- Locates the next layer of an outdoor energy stack sideways as it is lowered on.
- Datum: centre of the pin's seat on the module's top, z up.
- Seat: 4 mm of sheet with a 4.5 mm hole, open to a screwdriver from below.
- The next layer lands flat on the seat. Its 2 mm steel sheet has a 12.6 mm hole for one pin and a 14 × 12.6 mm slot for the other, 680 mm away.
- A connector near the round hole has already brought that end of the layer to within about 1 mm. The connector floats 0.75 mm on screws 50.6 mm from its centre, so the slot, 611 mm away, can still swing about 9 mm to front or back. Lugs 13 mm high enter the layer beside the pins, through openings of their own. At its top a lug is 134.9 mm long and its opening 138.4 mm, which leaves 1.8 mm to front and back.
- Worst load: a 45 kg layer leans on one pin's tip, 441 N sideways.
- −25 to 55 °C, rain.
- 8,000 a year.

A round pin with a tapered tip is a plain turning job, here in 6061-T6 bar, left bare.

- **Diameter:** 12 mm, which leaves 0.3 mm a side in the 12.6 mm hole.
- **Tip:** it narrows to 8 mm over the top 4 mm. The hole's edge still finds it when (12.6 − 8) / 2 = 2.3 mm off centre, more than the 1 mm expected at the round hole. The slot can be 9 mm off, which the tip cannot catch: the installer has to steer that end by hand before it comes down, to within the 1.8 mm that the lug beside the pin allows.
- **Height:** 13 mm, level with the lugs. The lower 9 mm are cylindrical, so the 2 mm sheet comes to rest on the full diameter.
- **Fixing:** an M4 thread 7.5 mm deep from below. No screw head interrupts the tip, and a 10 mm screw through 4 mm of sheet still gets 6 mm of thread.

With 441 N at the tip, the foot sees 441 × 13 = 5,730 N·mm. Round the threaded hole the section modulus is 168 mm³, which gives 34 MPa, far below the alloy's yield.

The part in CadQuery (millimetres):

```python
"""Guide pin, z up. Its tip is at z = 0 and its foot, on the seat, at z = -13."""

import cadquery as cq

PIN_D = 12
LUG_H = 13
GUIDE_PIN, GUIDE_THREAD = [(PIN_D / 2 - 2, 0), (PIN_D / 2, -4), (PIN_D / 2, -LUG_H)], (4, 7.5)


def turned(*profile):
    return cq.Workplane("XZ").polyline(profile).close().revolve(360, (0, 0), (0, 1))


def tapped(d, depth, z=0):
    """Blind threads, down from z, with the tap drill's run-out and point."""
    core = {4: 3.3, 6: 5}[d] / 2
    return turned((0, z), (d / 2, z), (d / 2, z - depth), (core, z - depth), (core, z - depth - 1.6), (0, z - depth - 1.6 - 0.6 * core))


thread = tapped(*GUIDE_THREAD, z=LUG_H).rotate((0, 0, 0), (1, 0, 0), 180)

result = turned((0, 0), *GUIDE_PIN, (0, -LUG_H)).cut(thread)
```
